A wooden rotor blade pulls 7.4 kN on a single 10 mm bolt, and the wood can't bear that around a hole. Design the plate that is glued to each face of its root. There are two on each blade and two blades per helicopter, so 80 a year.

The blade's root is 17.8 mm thick and sits in a fork 21 mm wide. The fork's throat is 33 mm inboard of the bolt, but its corners are rounded by 7.5 mm, so only 25.5 mm is clear along the cheeks. The blade folds about the bolt by hand. The root's flat faces are about 33 mm wide at the bolt: 20 mm toward the leading edge and 13 mm toward the trailing edge. They narrow further out, where the wood turns into the aerofoil, and end near 100 mm.

Keep the glue's average shear below 2 MPa. Outdoors, painted with the blade.

Two jobs set the size: bearing on the bolt and shear in the glue. The fork leaves 1.6 mm on each side, so the plate is 1.5 mm thick with 0.1 mm for glue. Half the pull on 10 x 1.5 mm is 247 MPa, too near the yield of ordinary 6061, so I use 7075-T6.

For the glue, the plate runs from 21 mm inboard of the bolt to 82 mm outboard and is 29 mm wide. That gives about 2,500 mm², or 3,700 / 2,500 = 1.5 MPa. Most of the length lies outboard, where the pull comes from. There the plate tapers to 19 mm, to stay on the narrowing flat.

Beside the bolt the plate's trailing side lies at y = 12, about 1 mm inside the edge of the flat. At y = 15 it would overhang by about 2 mm, and the glue could start peeling there.

The inboard end stays within 23 mm of the bolt, so it folds past the throat. All corners are rounded, since a sharp one starts the glue peeling. It is laser-cut, and the bolt hole is reamed, as a laser's edge is too rough for a close shank. One shape serves both faces.

The part in build123d (millimetres):

```python
"""Main root plate."""

from build123d import *

Z = Vector(0, 0, 1)
CUT = Mode.SUBTRACT


def at(origin, z=Z, x=None):
    """The place whose own Z (and X) point that way."""
    return Location(Plane(origin=origin, z_dir=z, x_dir=x) if x is not None else Plane(origin=origin, z_dir=z))


def outline(points, radius=0):
    """A polygon; a corner (u, v, r) has a radius of its own."""
    if sum(a[0] * b[1] - a[1] * b[0] for a, b in zip(points, [*points[1:], points[0]])) < 0:
        points = points[::-1]
    with BuildSketch() as sketch:
        Polygon(*[p[:2] for p in points], align=None)
        for p in points:
            if r := p[2] if len(p) > 2 else radius:
                fillet(sketch.vertices().sort_by_distance((p[0], p[1], 0))[0], r)
    return sketch.sketch


def pad(plane, sketch, height, mode=Mode.ADD):
    extrude(plane * sketch, height, dir=plane.z_dir, mode=mode)


def boss(start, way, d, length, mode=Mode.ADD):
    with Locations(at(start, way)):
        Cylinder(d / 2, length, align=(Align.CENTER, Align.CENTER, Align.MIN), mode=mode)


def hole(start, way, d, depth):
    boss(start, way, d, depth, CUT)


ROOT_PLATE_T = 1.5
BLADE_BOLTS = {"Main": 10, "Tail": 5}
ROOT_PLATE = [(-21, -9, 8), (-10, -17, 12), (82, -17, 8), (82, 2, 8), (24, 12, 20), (-10, 12, 12), (-21, 9, 8)]  # the wood's flat ends near y = 13
corners = ROOT_PLATE
t = ROOT_PLATE_T
kind = "Main"

with BuildPart() as part:
    pad(Plane.XY, outline(corners), t)
    hole((0, 0, 0), Z, BLADE_BOLTS[kind], t)

result = part.part
```
